A basket gripper has a rectangular lower frame of 40 mm square tube, hung beneath the frame that carries the load. Design the bar that ties its two long sides together. Two are fitted, 210 mm either side of the gripper's middle.

The frame's inner faces are 1,020 mm apart. Halfway along, a short tie of the same 40 mm height joins the two bars and holds a basket sensor.

No payload passes through this bar, but as the gripper's hooks go down into a tank, this frame comes within 40 mm of the tank's edge and may be knocked: allow 1 kN at mid-length in any direction. It hangs over food, in steam and dripping water. Build rate: 20 bars a year.

With no payload, the bar only has to survive a knock and stay clean. Square tube in 304, 40 x 40 x 3 mm, matches the frame and the sensor's tie, so all joints are flush and can be welded all round.

A 1 kN knock at the middle gives 1,000 x 1,020 / 4 = 255 N m. With its rounded corners the tube has a modulus of about 4,660 mm³, hence 55 MPa for a knock from above or from the side. Corner to corner the modulus falls to about 3,600 mm³ and the stress rises to 71 MPa, a third of 304's yield of about 210 MPa.

It is sawn square to 1,020 mm and needs no other shaping. Since the frame closes both ends, a 6 mm vent is drilled in the lower wall at mid-length, to let hot air out during welding. Left open in service, it would miss the need to stay clean: steam would get in, condense where nobody can clean, and drip onto the food. So once the frame is welded and has cooled, the hole is welded shut and ground flush. The model shows the bar as it goes to the welder, with the vent still open.

The model, in OpenSCAD:

```openscad
// Lower spine. Its length runs along z, with the origin at its middle, and y points up.

$fn = 96;

vent_d = 6;  // for welding only: welded shut and ground flush once the frame has cooled
bar = 40;
bar_wall = 3;
ring_w = 1060;
eps = 0.01;

width = bar;
height = bar;
wall = bar_wall;
length = ring_w - bar;

module rounded_rectangle(width, height, r) {
    offset(r = r)
        square([width - 2 * r, height - 2 * r], center = true);
}

module tube_section(width, height, wall) {
    difference() {
        rounded_rectangle(width, height, 2 * wall);
        rounded_rectangle(width - 2 * wall, height - 2 * wall, wall);
    }
}

difference() {
    linear_extrude(height = length, center = true)
        tube_section(width, height, wall);
    translate([0, -height / 2 - eps, 0])
        rotate([-90, 0, 0])
            cylinder(d = vent_d, h = wall + 2 * eps);
}
```
